Under each rubber suction cup of a wall-climbing robot, this part is what actually touches and slides on the wet steel, glass or aluminium, at up to 200 mm/s. Rubber is moulded onto its back, and suction draws the cup to the wall with up to 343 N while a spring pulls its middle upward with 188 N, so that the part is pressed on with up to 155 N. Even when it seals only at its inner edge, the cup must still pull with 200 N at 50 kPa; it has to bend with a wall of 600 mm radius, ride over 2 mm weld beads, and stay within 106 mm diameter to clear the track belt beside it, and the workshop needs 160 a year.

Low drag on wet steel comes first, so the ring is PTFE. It is only 0.5 mm thick, to bend with the rubber behind it. It is turned from tube like a seal's lip, and its back is etched, since rubber doesn't bond to plain PTFE.

The flat sole starts at 76 mm diameter. Sealing there, the cup pulls with 0.05 MPa × 4,536 mm² = 227 N, above the 200 N asked. It ends at 88 mm, which gives 1,546 mm² of contact and a pressure of 155/1,546 = 0.1 MPa. That is low, but plain PTFE wears fast. At a typical 5 × 10⁻⁴ mm³ per N m it loses 0.05 mm a kilometre, so 0.5 mm lasts about 10 km, or 14 hours at full speed. The ring is a wear part: its thickness must be checked between jobs and the cup changed before the rubber shows, with spares on top of the 160 a year.

Outside the flat, the ring turns up at about 20° and reaches 3 mm at 104 mm diameter. A 2 mm bead therefore meets a ramp and lifts the lip, where a square edge would catch on it.

The part in FreeCAD (millimetres):

```python
"""Pad facing."""

import FreeCAD as App
import Part
from FreeCAD import Vector


def turned(*outline):
    """A body of revolution about z from (diameter, z) corners."""
    points = [Vector(d / 2, 0, z) for d, z in outline]
    face = Part.Face(Part.makePolygon(points + points[:1]))
    return face.revolve(Vector(0, 0, 0), Vector(0, 0, 1), 360)


PAD_D = 104
LIP = (76, 88)
PAD_RISE = 3
FACING_T = 0.5
SOLE = [(LIP[0], 0), (LIP[1], 0), (PAD_D, PAD_RISE)]

result = turned(*SOLE, *[(d, z + FACING_T) for d, z in reversed(SOLE)])
Part.show(result)
```
